A spraying drone lands on two of these, one under each side. With the datum midway between the legs and lengths measured towards the rear, the two leg feet, notched for 18 mm tube, are welded on from above at -172 and +172 mm. Soft pads 84 mm long wrap round the part at -246 and 0 mm and touch the ground. A third, just as long, wraps round the rear end behind the rear foot, and touches only when the drone tips back or sinks in. A 3 g landing with a full tank puts 400 N on each part, at worst all on the middle pad. The drone may still be drifting backwards as it touches soft, wet ground. Production is 400 a year.

The worst case is the middle pad, halfway between the feet: 400 N x 345 mm / 4 = 34.5 N m. An 18 x 1.5 mm tube has a section modulus of 296 mm³, so it sees 116 MPa. The peak lies away from the welds, where 6061-T6 keeps its full strength.

The tube is straight from -292 mm, 4 mm past the front pad, to about 190 mm. One bend of 45 mm radius then lifts the last 112 mm by 16°, so that the rear end rises 31 mm and rides over soft ground. Past the bend, 106 mm of straight tube is left for the third pad. The bend starts behind the rear foot, which keeps the notched joint on straight tube.

The front end stays straight and cut square. It can dig in if the drone lands moving forwards, which I accept for having only one bend.

The model, in CadQuery:

```python
"""Skid."""

import math
import cadquery as cq


def sin(degrees):
    return math.sin(math.radians(degrees))


def cos(degrees):
    return math.cos(math.radians(degrees))


def polar(radius, degrees):
    return radius * cos(degrees), radius * sin(degrees)


LEG_D = 18
LEG_WALL = 1.5
LEG_BEND_R = 45
SKID_FRONT, SKID_KNEE, SKID_TOE, SKID_RISE = -292, 196, 112, 16


def bent_tube(front, knee, toe, rise):
    """Leg tube along a line in the XZ plane."""
    setback = LEG_BEND_R * math.tan(math.radians(rise / 2))
    bend_end = polar(setback, rise)
    end = polar(toe, rise)
    path = (
        cq.Workplane("XZ")
        .moveTo(front, 0)
        .lineTo(knee - setback, 0)
        .tangentArcPoint((knee + bend_end[0], bend_end[1]), relative=False)
        .lineTo(knee + end[0], end[1])
    )
    return (
        cq.Workplane("YZ", origin=(front, 0, 0))
        .circle(LEG_D / 2)
        .circle(LEG_D / 2 - LEG_WALL)
        .sweep(path)
    )


result = bent_tube(SKID_FRONT, SKID_KNEE, SKID_TOE, SKID_RISE)
```
